We need the vessel of a 500 ml hand sprayer, 2,000,000 a year. Heights count from the table.

- **Neck piece:** closes the top. Its 38.6 mm spigot enters the mouth by 3 mm, and its 39.4 mm shoulder lands on the mouth's edge at 174 mm. The joint is permanent. The neck adds about 10 ml; together they must take a 500 ml fill and leave a little air.
- **Dip tube:** 4.5 mm across, on the axis. Its lowest point is at 7.9 mm, and liquid must get under it.
- **Cart:** the vessel drops into an 80 mm ring.

A wet hand holds it under the neck while the other hand unscrews the head at up to 1.5 N m. It must stand steadily, show its level and bear cold water, cleaners and disinfectant. Empty weight matters: the whole sprayer should stay near 50 g. Our blown ware has the same wall thickness throughout.

PET is clear and light. Blown to an even 0.4 mm, the skin of about 37,600 mm² weighs 21 g.

A 68.5 mm body holds 3.6 ml per mm of height. Body, shoulder, grip and mouth add up to 396 + 36 + 58 + 12 = about 502 ml, and the neck's 10 ml leaves the air space. A band round the heel brings the width to 69.1 mm, well inside the ring.

The base is pushed up 5 mm, so the bottle stands on a ring about 60 mm across and not on a floor that could bulge. The floor's top is at 5.4 mm, which leaves 2.5 mm under the tube.

The grip narrows from 48 to 40 mm in eleven steps of 0.36 mm, which keep a wet hand from sliding down. They run round the axis, so they don't keep it from turning: friction alone holds the 1.5 N m. On a 44 mm grip that is 68 N, or a squeeze of about 115 N at a friction of 0.3, which a grown hand can give. A soapy hand, at 0.15, would need 230 N and may slip; on the 68.5 mm body it needs about 150 N. From the heel band up, every step only gets narrower, so the blowing sleeve draws off along the axis. The mouth is 38.6 mm inside, size on size with the spigot.

CAD program (CadQuery, mm):

```python
"""Bottle."""

import cadquery as cq

BOTTLE_R, BOTTLE_H, HEEL_R = 34.25, 196.5, 3
BOTTLE_WALL, PUSH_UP, STAND_R = 0.4, 5, 27
SHOULDER_Z, SHOULDER_BLEND, BAND_Z, BAND = 112, 14, 13, 0.3  # a band stands out round the heel
GRIP_LOW, GRIP_HIGH, GRIP_TOP = (24.3, 125.5), (20.2, 164), (19.7, 177.5)  # radius, height
GRIP_RIBS, GRIP_PITCH, GRIP_STEP = 11, 3.3, (0.36, -0.5)  # steps that draw along the axis, as the push-up does
SEAM_Z = 174
LAP = 3


def round_off(face, corners):
    """Fillets the face's outline at each (corner, radius)."""
    for corner, radius in corners:
        point = cq.Vector(*corner)
        vertex = min(face.Vertices(), key=lambda v: (v.Center() - point).Length)
        face = face.fillet2D(radius, [vertex])
    return face


def bottle_form():
    """The outline of the bottle's outside, with the mouth running on past the seam."""
    step, mouth = cq.Vector(*GRIP_STEP), GRIP_TOP[0]
    ribs = [
        cq.Vector(*GRIP_HIGH) + cq.Vector(step.x, -GRIP_PITCH) * k + step * outer
        for k in range(GRIP_RIBS)
        for outer in (0, 1)
    ]
    corners = [  # each with its radius
        ((STAND_R / 3, PUSH_UP), 50), ((STAND_R, 0), 8), ((BOTTLE_R + BAND, 0), HEEL_R),
        ((BOTTLE_R + BAND, BAND_Z - 0.6), 1), ((BOTTLE_R, BAND_Z), 1), ((BOTTLE_R, SHOULDER_Z), SHOULDER_BLEND),
        (GRIP_LOW, SHOULDER_BLEND), *[((p.x, p.y), 0.8) for p in ribs[::-1]], ((mouth, SEAM_Z - LAP - 1), 20),
    ]
    points = [(-2, PUSH_UP), *[corner for corner, _ in corners], (mouth, BOTTLE_H), (-2, BOTTLE_H)]
    outline = cq.Wire.makePolygon([cq.Vector(*p) for p in points], close=True)
    return round_off(cq.Face.makeFromWires(outline), corners).outerWire()


outside = bottle_form()
inside = outside.offset2D(-BOTTLE_WALL)[0]

# the wall's section, from the axis out and up to the seam
section = (
    cq.Sketch()
    .face(outside)
    .face(inside, mode="s")
    .push([(SEAM_Z / 2, 0)])
    .rect(SEAM_Z, 2 * SEAM_Z, mode="i")
    .reset()
)

result = cq.Workplane("XZ").placeSketch(section).revolve(360, (0, 0, 0), (0, 1, 0))
```
